This body holds a 20-way ribbon socket on a chiller's circuit board and carries two latch levers; 2,000 are needed a year. Measured from the middle of the pin grid on the board's face, it grips 2 x 10 pins, 0.64 mm square at 2.54 and knurled to 0.72 over 2.5 mm, with tips at height 13. The socket (IEC 60603-13) needs a pocket 30.66 x 6.4 mm with its floor at height 7 and a central 4.1 mm key slot, and pushes with 40 N. The levers, 4.4 mm thick, turn on 1 x 8 mm spring pins at ±17.43, height 9.8, and swing 40° outward from upright. Shut, their soles rest at height 4.9, 1.2 to 2.3 inboard of the pivot; open, their heels rest at 7.53, 2.1 to 4.1 outboard. Pips 5.2 mm across, 0.6 inboard and 5.4 above the pivot, must click when shut. A finger may load an open lever with 30 N, 15 mm from its pivot.

Pocket, lever slots and pin seats all open upward or downward, so a mould forms them directly, with slides for the cross holes. Glass-filled PBT keeps the thin walls stiff: 1 mm beside the pocket at its floor.

A solid floor would be 7 mm thick and would sink, so I core it from below to 3.5 mm. The 0.62 mm square seats then grip over 3.3 mm, enough for the whole knurl with 0.10 mm of interference. A 0.2 mm chamfer leads each pin in.

The shroud ends at 14.3 mm, 1.3 above the pin tips. Its mouth flares 0.4 mm a side to catch the socket. The end towers rise to 18 mm, and their cheeks take the spring pins in 1.0 mm holes. The lever slot widens from 4.6 to 4.9 mm by draft. Upright grooves in the cheeks receive the pips.

The sill starts 2.6 mm outboard of the pivot, so 1.5 mm of an open lever's heel bears on it, with about 30 x 15 / 3.35 = 134 N; over 1.5 x 4.4 mm that is 20 MPa.

The model, in build123d:

```python
"""Switch housing."""

from math import radians, tan
from build123d import *

PITCH = 2.54
POST_SEAT, SEAT_LEAD = 0.62, 0.2  # moulded hole and the chamfer at its mouth
SWITCH = 10
DRAFT = 0.6
SLOPE = tan(radians(DRAFT))
SHROUD_W, SHROUD_H, TOWER_H, END_OUT = 8.4, 14.3, 18, 5
POCKET_W = 6.4
POCKET_END = 3.9
KEY_W = 4.1
FLOOR_H, HOLLOW_H, WALL_OUT = 7, 3.5, 2.5  # top and underside of the floor, inside of the end wall
MOUTH_LEAD, MOUTH_H = 0.4, 1  # lead-in of pocket and key slot
MOUTH = [(FLOOR_H, 0), (SHROUD_H - MOUTH_H, 0), (SHROUD_H, MOUTH_LEAD), (TOWER_H, MOUTH_LEAD)]  # height, flare
PIVOT_OUT, PIVOT_H, PIVOT_HOLE = 6, 9.8, 1
RIB_W, RIB_T, MID_RIB_W = 2, 0.4, 0.9
TOWER = [(END_OUT, 0), (4.9, 7.6), (RIB_W / 2, TOWER_H), (-RIB_W / 2, TOWER_H), (-3.1, SHROUD_H)]  # out from the pivot, height
BOSS_W, BOSS_H, BOSS_HOLE, BOSS_HOLE_H = 4, 6.4, 2.5, 3.8
CROSS_HOLES = [(PIVOT_H, PIVOT_HOLE), (BOSS_HOLE_H, BOSS_HOLE)]
RECESS_H, RECESS_T, GROOVE_W, GROOVE_H, GROOVE_T = 5.3, 0.4, 1, 4.5, 1
LEVER_W, LEVER_PLAY, LEVER_SWING = 4.4, 0.2, 40
SLOT_W = LEVER_W + LEVER_PLAY
SOLE = -4.9
HEEL = (4.6, 0.9)
PIP, PIP_R, PIP_H = (-0.6, 5.4), 1.2, 0.4
PIP_Z = LEVER_W / 2 + PIP_H - PIP_R  # centre of the pip's sphere
SILL_H = PIVOT_H + Vector(HEEL).rotate(Axis.Z, -LEVER_SWING).Y  # stops the open lever's heel
LEDGE_H = PIVOT_H + SOLE  # stops the shut lever's sole
SLOT = [(-5.1, TOWER_H), (-4.9, LEDGE_H), (-1.6, LEDGE_H), (-1.5, HOLLOW_H), (WALL_OUT, HOLLOW_H), (2.6, SILL_H),
        (END_OUT, SILL_H), (END_OUT, TOWER_H)]  # out from the pivot, height
ON_BASE = (Align.CENTER, Align.CENTER, Align.MIN)


def post_grid(columns):
    return GridLocations(PITCH, PITCH, columns, 2)


def pivot_x(columns):
    return (columns - 1) * PITCH / 2 + PIVOT_OUT


columns = SWITCH

pivot, face = pivot_x(columns), SHROUD_W / 2
with BuildPart() as slot:
    with BuildSketch(Plane.XZ), Locations((pivot, 0)):
        Polygon(*SLOT, align=None)
    extrude(amount=face, both=True)
    with BuildSketch(Plane.YZ), Locations((0, TOWER_H)):
        depth = TOWER_H - HOLLOW_H
        Trapezoid(SLOT_W + 2 * depth * SLOPE, depth, 90 - DRAFT, rotation=180, align=(Align.CENTER, Align.MIN))
    extrude(amount=2 * pivot, mode=Mode.INTERSECT)
with BuildPart() as housing:
    # One end: tower, lever slot, detent grooves, rib and cross holes
    with BuildSketch(Plane.XZ):
        Polygon((0, 0), *[(pivot + out, h) for out, h in TOWER], (0, SHROUD_H), align=None)
    extrude(amount=face, both=True)
    add(slot.part, mode=Mode.SUBTRACT)
    with Locations((pivot + PIP[0], 0, PIVOT_H + PIP[1] - PIP_R)), GridLocations(0, 2 * PIP_Z, 1, 2):
        Cone(PIP_R, PIP_R + depth * SLOPE, depth, align=ON_BASE, mode=Mode.SUBTRACT)
    with Locations((pivot, face)):
        Box(RIB_W, 2 * RIB_T, TOWER_H, align=ON_BASE)
        Box(BOSS_W, 2 * RIB_T, BOSS_H, align=ON_BASE)
    for h, d in CROSS_HOLES:
        with Locations(Pos(pivot, 0, h) * Rot(X=90)):
            Hole(d / 2)
    mirror(about=Plane.YZ)
    # Socket pocket, key slot and hollow under the floor
    for length, width, y in (((columns - 1) * PITCH + 2 * POCKET_END, POCKET_W, 0), (KEY_W, face, -face)):
        for h, flare in MOUTH:
            wider = 2 * (flare + (h - FLOOR_H) * SLOPE)
            with BuildSketch(Plane.XY.offset(h)), Locations((0, y)):
                Rectangle(length + wider, width + wider)
        loft(ruled=True, mode=Mode.SUBTRACT)
    with BuildSketch():
        Rectangle(2 * (pivot + WALL_OUT + HOLLOW_H * SLOPE), SLOT_W + 2 * HOLLOW_H * SLOPE)
    extrude(amount=HOLLOW_H, taper=DRAFT, mode=Mode.SUBTRACT)
    # Middle rib and grooved recess
    with Locations((0, face)):
        Box(MID_RIB_W, 2 * RIB_T, SHROUD_H, align=ON_BASE)
        Box(columns * PITCH, 2 * RECESS_T, RECESS_H, align=ON_BASE, mode=Mode.SUBTRACT)
        with GridLocations(PITCH, 0, columns, 1):
            Box(GROOVE_W, 2 * GROOVE_T, GROOVE_H, align=ON_BASE, mode=Mode.SUBTRACT)
    with post_grid(columns):
        Box(POST_SEAT, POST_SEAT, FLOOR_H, align=ON_BASE, mode=Mode.SUBTRACT)
    floor = housing.faces().filter_by(Plane.XY).filter_by_position(Axis.Z, FLOOR_H - SEAT_LEAD, FLOOR_H + SEAT_LEAD)[0]
    chamfer(floor.inner_wires().edges(), SEAT_LEAD)

result = housing.part
```
